This tub joins up a pool-cleaning robot in chlorinated water, 30,000 a year, and takes a 500 N pull from the handle, whose 20 mm pivots, each kept in by a key that reaches 17 mm from its axis, turn in its flanks 180 mm up. Measured from its centre and the floor, 98 mm rollers turn at both ends (172 mm out, 49 up), each with a 3.6 mm bracket hung midway; a floor plate closes it at 18 mm and a screwed deck at 180; two baskets (263 by 84 mm, from 63 out) and a drive box (303 by 105, feet at 155 and 38) stand inside; nose panels screw on 166 mm out. Each flank passes a drive shaft 84 mm up and carries belt idlers set by turning (51.5 mm fore and aft, 90 up), bearing frames (84 fore and aft, 48 and 92 up), side panels (60 fore and aft, 124.5 up) and shell screws (112 fore and aft, 126 up); a cable plug enters the right flank through 27 mm, 140 up, where a plate screwed on 22 mm either side takes the cable's pull.

So many neighbours meet here that one ABS moulding with 3.5 mm walls, its posts moulded on, is the simplest way to hold them in line; 30,000 a year pays for the four slides that form those posts. The end walls start 112 mm out and arch over the rollers to about 155 mm, so the baskets can widen above them.

Each flank carries the lower half of a handle bearing, and the deck caps it. Screws 27 mm either side of the pivots take the pull, 500 / 4 = 125 N each, in holes 11.5 mm deep. The idlers' posts are hexagons, 9.2 mm across flats, on which a carrier can be set by turning.

Windows of 286 × 44 mm under the baskets let the floor plate's intakes rise into them. The slots for the roller brackets are open below, so the brackets slide up and the floor plate shuts them in.

The part in CadQuery (millimetres):

```python
"""Chassis."""

import math
import cadquery as cq

WALL = 2.5
DRAFT = 1
PILOT_D = 2.8
BOSS_D = 7.6
LONG_PILOT_D = 3.4
SKIRT_Z = 116
FASCIA_POSTS = [(-105, 144), (-40, 152), (40, 152), (105, 144)]
PANEL_X = 183
PANEL_SCREWS = [(-60, 124.5), (60, 124.5)]
CABLE_Z = 140
CABLE_HOLE_D = 27
BUSH_COLLAR_D = 34
BUSH_STEPS = (163.6, 168, 174, 179)
ANCHOR_X = BUSH_STEPS[2] - 0.2
ANCHOR_SCREWS = [(-22, CABLE_Z), (22, CABLE_Z)]
PIVOT_Z = 180
PIVOT_D = 20
KEY_R = 17
KEY_X = (168.6, 172.8)
KEY_PLAY = 0.7
PIVOT_BOSS_X = 175.7
DRIVE_Z = 84
IDLER_Y = 49
IDLER_Z = 90.3
ECCENTRIC = 2.5
POST_HEX = 9.2
IDLER_POSTS, HUMP_SCREWS = ([(-y, z), (y, z)] for y, z in ((IDLER_Y + ECCENTRIC, IDLER_Z), (112, 126)))
FRAME_POSTS = [(y, z) for y in (-84, 84) for z in (48, 92)]
HUMP_PAD_X = 181
POST_X = 181
FRAME_POST_X = 188
TUB_WALL, TUB_Z, TUB_HALF_W = 3.5, 18, 165
TUB_LINE = [(112, 18), (113, 66), (122, 83), (138, 98), (153, 104), (154.7, PIVOT_Z)]  # (y, z) of the end wall, which arches over the roller
TUB_CORNER = [(200, 124), (124, 162)]  # the line that cuts off each corner behind the fascia
TUB_TOP, FASCIA_NECK_Y = TUB_LINE[-1][1], 166
LUG_X = 170
PIVOT_SCREW_Y = 27
DECK_LUGS = [*[(LUG_X, y, 0) for y in (-95, -PIVOT_SCREW_Y, PIVOT_SCREW_Y, 95)], *[(x, 157, 90) for x in (-70, 70)]]  # and the same turned; the way that each stands out
BASE_SCREWS = [(x, y) for x in (-154, 154) for y in (-99, -62, 62, 99)]
SUPPORT_T, SUPPORT_TOP = 3.6, 62
BOX_Z = 30
LID_T = 3.5
BOX_FEET = [(x, y) for x in (-155, 155) for y in (-38, 38)]
BOTH = (cq.Location(), cq.Location((0, 0, 0), (0, 0, 1), 180))  # right and left, or rear and front
SIDE, END = cq.Location(cq.Plane.named("YZ")), cq.Location(cq.Plane.named("XZ"))  # (y, z) that rises along +x, and (x, z) that rises along -y


def lean(height, degrees=DRAFT):
    return abs(height) * math.tan(math.radians(degrees))


def turned(*profile):
    """A solid of revolution about z, from its (r, z) outline."""
    return cq.Workplane("XZ").polyline(profile).close().revolve(360, (0, 0), (0, 1))


def rod(d, z0, z1, draft=0):
    """A round boss or hole, d across at z0, that narrows by its draft toward z1."""
    return turned((0, z0), (d / 2, z0), (d / 2 - math.copysign(lean(z1 - z0, abs(draft)), draft), z1), (0, z1))


def bore(d, mouth, floor, lead_in, draft=0):
    """A hole with a chamfer at its mouth."""
    return turned((0, mouth), (d / 2 + lead_in, mouth), (d / 2, mouth + math.copysign(lead_in, floor - mouth)), (d / 2 - lean(floor - mouth, draft), floor), (0, floor))


def block(xs, ys, zs, draft=0):
    """A box, sized at zs[0], that narrows by its draft toward zs[1]."""
    (x0, x1), (y0, y1) = sorted(xs), sorted(ys)
    height = zs[1] - zs[0]
    base = cq.Workplane("XY", origin=((x0 + x1) / 2, (y0 + y1) / 2, zs[0])).rect(x1 - x0, y1 - y0)
    if not draft:
        return base.extrude(height)
    g = math.copysign(lean(height, abs(draft)), draft)
    return base.workplane(offset=height).rect(x1 - x0 - 2 * g, y1 - y0 - 2 * g).loft(ruled=True)


def placed(body, *places):
    """A copy of the body at each place."""
    return body.newObject([shape.moved(place) for place in places for shape in body.vals()])


def span(half, middle=0):
    return middle - half, middle + half


def mirrored(half):
    """The whole outline, from a half that begins and ends on its axis."""
    return [*half, *[(-p[0], *p[1:]) for p in half[-2:0:-1]]]


def shrunk(points, by):
    """A closed outline moved inward."""
    turn = math.copysign(1, sum(a[0] * b[1] - a[1] * b[0] for a, b in zip(points, points[1:] + points[:1])))
    out = []
    for a, p, b in zip(points[-1:] + points, points, points[1:] + points[:1]):
        way = ((cq.Vector(*p) - cq.Vector(*a)).normalized() + (cq.Vector(*b) - cq.Vector(*p)).normalized()).normalized()
        out.append((p[0] - turn * by * way.y, p[1] + turn * by * way.x))
    return out


def hump_pad(y):
    """A flat inside the shell's skirt, which a post of the chassis bears on."""
    return block((HUMP_PAD_X, 195), span(6, y), (SKIRT_Z, 150), draft=-0.55)


def wall_y(z):
    """The outside of the chassis' end wall, below its arch."""
    return TUB_LINE[0][0] - 0.4 + (TUB_LINE[1][0] - TUB_LINE[0][0] + 0.4) * z / TUB_LINE[1][1]


def hexagon(flats, z0, z1, draft):
    d = 2 * flats / math.sqrt(3)
    g = math.copysign(lean(z1 - z0, abs(draft)), draft)
    return cq.Workplane("XY", origin=(0, 0, z0)).polygon(6, d).workplane(offset=z1 - z0).polygon(6, d - 2 * 1.4 * g).loft(ruled=True)


def tub_x(z):
    return TUB_HALF_W + lean(z - TUB_Z)


def tub_solid(inset, z0, top):
    line = shrunk([(-100, 0), (TUB_LINE[0][0] - 0.4, 0), *TUB_LINE[1:], (TUB_LINE[-1][0] + 0.8, 212), (-100, 212)], inset)[1:-1]
    along = cq.Workplane("YZ").polyline([*line, *[(-y, z) for y, z in line[::-1]]]).close().extrude(200, both=True)
    across = (
        cq.Workplane("XZ")
        .polyline([(inset - tub_x(z0), z0), (tub_x(z0) - inset, z0), (tub_x(top) - inset, top), (inset - tub_x(top), top)])
        .close()
        .extrude(200, both=True)
    )

    def plan(z):
        return mirrored([(0, -200), *[(x - inset + lean(z - TUB_Z), s * (y - inset / 2 + lean(z - TUB_Z))) for s in (-1, 1) for x, y in TUB_CORNER[::s]], (0, 200)])

    corners = (
        cq.Workplane("XY", origin=(0, 0, z0))
        .polyline(plan(z0)).close()
        .workplane(offset=top - z0)
        .polyline(plan(top)).close()
        .loft(ruled=True)
    )
    return along.intersect(across).intersect(corners)


LUG_PLACES = [end * cq.Location((x, y, TUB_TOP), (0, 0, 1), turn) for end in BOTH for x, y, turn in DECK_LUGS]


def lug(z0, z1):
    """It stands out from the wall toward +x, round its screw."""
    r = BOSS_D / 2
    return (
        cq.Workplane("XY", origin=(0, 0, z0))
        .moveTo(0, -r)
        .threePointArc((r, 0), (0, r))
        .lineTo(-4, r + 0.15)
        .lineTo(-4, -r - 0.15)
        .close()
        .extrude(z1 - z0)
    )


def key_room(z):
    """The slot that the pivot's key swings in, from the joint between chassis and deck to z."""
    return block((KEY_X[0] - KEY_PLAY, KEY_X[1] + KEY_PLAY), span(KEY_R + 1.2), (PIVOT_Z, z), draft=0.6)


def side(y, z):
    return SIDE * cq.Location((y, z, 0))


def on(*spots):
    return [end * side(y, z) for end in BOTH for y, z in spots]


ledge, low = TUB_Z + TUB_WALL, PIVOT_Z - KEY_R - 1
tub = tub_solid(0, TUB_Z, TUB_TOP)

lug_foot = cq.Workplane("XZ").polyline([(-5, 0), (5, 0), (5, -13.5), (-5, -14.5)]).close().extrude(9, both=True)
tub = tub.union(placed(lug(0, -15).intersect(lug_foot), *LUG_PLACES))
tub = tub.cut(placed(rod(PILOT_D, 0, -11.5), *LUG_PLACES))

# the lower half of the handle's bearing, with a drain
bearing = placed(rod(2 * (KEY_R + 1 + WALL), TUB_HALF_W + 1, PIVOT_BOSS_X, 0.8), side(0, PIVOT_Z)).intersect(block((160, 180), span(30), (150, PIVOT_Z)))
key_slot = placed(rod(2 * KEY_R + 2, 160, 180), side(0, PIVOT_Z)).intersect(key_room(low))
tub = tub.union(placed(bearing, *BOTH)).cut(placed(key_slot, *BOTH))
tub = tub.cut(placed(rod(PIVOT_D + 0.2, 160, 180), *on((0, PIVOT_Z))))
tub = tub.cut(placed(rod(3, KEY_X[1], 180), *on((0, low + 2))))

tub = tub.cut(tub_solid(TUB_WALL, ledge, 205))

window = block(span(143), (58, 102), (10, 25)).edges("|Z").fillet(6)  # window under the basket
tub = tub.cut(placed(window, *BOTH))
support_slot = block(span(SUPPORT_T / 2 + 0.1), (100, 120), (10, SUPPORT_TOP + 0.3))  # slot for the centre support
tub = tub.cut(placed(support_slot, *BOTH))
tub = tub.cut(placed(block(span(5.2), (100, wall_y(ledge) - TUB_WALL), (10, ledge + 0.01)), *BOTH))
tub = tub.union(placed(block(span(143), (55, 57.4), (ledge, ledge + 8), draft=DRAFT), *BOTH))

for spots, z in ((BASE_SCREWS, TUB_Z + 13), (BOX_FEET, BOX_Z - LID_T)):
    places = [cq.Location((x, y, 0)) for x, y in spots]
    tub = tub.union(placed(rod(BOSS_D, ledge, z, DRAFT), *places))
    tub = tub.cut(placed(rod(PILOT_D, 10, 40), *places))

# flanks: posts for the idlers, side frames, panels and shell; all are screwed from outside
for spots, post, pilot, end in (
    (IDLER_POSTS, hexagon(POST_HEX, POST_X, TUB_HALF_W, -0.55), PILOT_D, POST_X),
    (FRAME_POSTS, rod(10.2, FRAME_POST_X, TUB_HALF_W - 1, -0.55), LONG_PILOT_D, FRAME_POST_X),
    (PANEL_SCREWS, rod(BOSS_D, PANEL_X, TUB_HALF_W, -0.8), PILOT_D, PANEL_X),
):
    tub = tub.union(placed(post, *on(*spots)))
    tub = tub.cut(placed(rod(pilot + 0.15, end, tub_x(spots[-1][1]), 0.55), *on(*spots)))
for y, z in HUMP_SCREWS:
    post = rod(8.6, TUB_HALF_W, 190, 0.8).cut(rod(PILOT_D + 0.15, 190, tub_x(z), 0.55))
    post = placed(post, side(y, z)).cut(hump_pad(y))
    tub = tub.union(placed(post, *BOTH))

tub = tub.cut(placed(rod(17.6, 160, 170, -DRAFT), *on((0, DRIVE_Z))))

anchors = [side(y, z) for y, z in ANCHOR_SCREWS]
tub = tub.union(placed(rod(BOSS_D + 0.4, TUB_HALF_W, ANCHOR_X, DRAFT), *anchors))
tub = tub.cut(placed(rod(PILOT_D + 0.1, ANCHOR_X, 160, 0.55), *anchors))
tub = tub.union(placed(rod(BUSH_COLLAR_D + 1.6, TUB_HALF_W, BUSH_STEPS[1]), side(0, CABLE_Z)))
tub = tub.cut(placed(bore(CABLE_HOLE_D, BUSH_STEPS[1], 160, 0.5, 0.55), side(0, CABLE_Z)))

fascia = [nose * END * cq.Location((x, z, 0)) for nose in BOTH for x, z in FASCIA_POSTS]
tub = tub.union(placed(rod(BOSS_D + 0.4, 152.5, FASCIA_NECK_Y, 0.8), *fascia))
tub = tub.cut(placed(rod(PILOT_D + 0.1, FASCIA_NECK_Y, TUB_LINE[-1][0] - 0.3, 0.55), *fascia))

result = tub
```
